Water and floating litter flow aft through the throat of a harbour-cleaning robot. Three identical rings, stacked end to end, line it. They let water out through the wall and send litter on.

- Each ring takes up 28 mm of the throat's length.
- Everything outside the throat starts at radius 88.1 mm. A passage 140 mm across must stay free.
- Pieces of 5 mm and more must not pass the wall or lodge in it.
- The piece ahead has three keys on its rear face, 8 mm wide and 2.5 mm long, between radii 84 and 87 mm, 120° apart. Each ring must centre on the one before and offer the same keys to the next.
- Litter strikes at up to 0.46 m/s, 2 kg in all; sea water and fuel traces.
- 120 rings a year.

Litter has to slide along the wall while water leaves through it. The ring therefore carries 40 teeth with 40 slits between them, all slanted by 22°. The slits are 2 mm wide and 18 mm long: 40 × 2 × 18 = 1,440 mm² of opening.

Each tooth rises gradually from the wall to its tip, 8 mm in, so a piece meets a ramp and not a hook. The tips leave 151 mm free.

The wall is 4 mm thick, from radius 83.5 to 87.5 mm. Three keys at the rear fit recesses with 0.15 mm of play a side. They are turned by 4.5°, half a tooth pitch, so each ring's teeth stand behind the gaps of the ring ahead, though all three are the same piece.

With undercut teeth and slanted slits, powder-printed PA12 avoids a mould with many slides.

CAD program (CadQuery, mm):

```python
"""Raker ring."""

import cadquery as cq

THROAT_R = 87.5
RAKER_L = 28
RAKER_BORE_R = 83.5
TEETH, TOOTH_TIP_R, TOOTH_SLANT, KEY_W, KEY_L = 40, 75.5, 22, 8, 2.5
GUIDED = (0, 120, 240)


def block(x0, x1, y0, y1, z0, z1):
    return cq.Workplane("XY").box(x1 - x0, y1 - y0, z1 - z0, centered=False).translate((x0, y0, z0))


def around(body, angles):
    """Copies of a body turned about X."""
    return cq.Workplane("XY").newObject([body.val().rotate(cq.Vector(0, 0, 0), cq.Vector(1, 0, 0), a) for a in angles])


def stack_keys(x, gap=0.0, stagger=True, length=KEY_L):
    """Three keys centre and clock each ring of the throat on the one before."""
    key = block(x - 1, x + length + gap, -KEY_W / 2 - gap, KEY_W / 2 + gap, RAKER_BORE_R + 0.5 - 10 * gap, THROAT_R - 0.5 + 10 * gap)
    return around(key, [a + stagger * 180 / TEETH for a in GUIDED])


tooth = (
    cq.Workplane("XY")
    .workplane(offset=RAKER_BORE_R + 0.6)
    .polyline([(-12, -0.6), (-12, 0.6), (8, 3.4), (12, 0.6), (12, -0.6), (8, -3.4)])
    .close()
    .workplane(offset=TOOTH_TIP_R - (RAKER_BORE_R + 0.6))
    .polyline([(9, -0.3), (9, 0.3), (11, 0.6), (12, 0.3), (12, -0.3), (11, -0.6)])
    .close()
    .loft(ruled=True)
    .rotate((0, 0, 0), (0, 0, 1), TOOTH_SLANT)
    .translate((RAKER_L / 2 + 1.5, 0, 0))
)
# gill slits
slit = (
    block(-9, 9, -1, 1, RAKER_BORE_R - 1, THROAT_R + 1)
    .rotate((0, 0, 0), (0, 0, 1), TOOTH_SLANT)
    .translate((RAKER_L / 2 + 0.5, 0, 0))
)

ring = (
    cq.Workplane("YZ")
    .circle(THROAT_R)
    .circle(RAKER_BORE_R)
    .extrude(RAKER_L)
    .union(around(tooth, [k * 360 / TEETH for k in range(TEETH)]))
    .cut(around(slit, [(k + 0.5) * 360 / TEETH for k in range(TEETH)]))
    .union(stack_keys(RAKER_L))
    .cut(stack_keys(0, 0.15, stagger=False))
)

result = ring
```
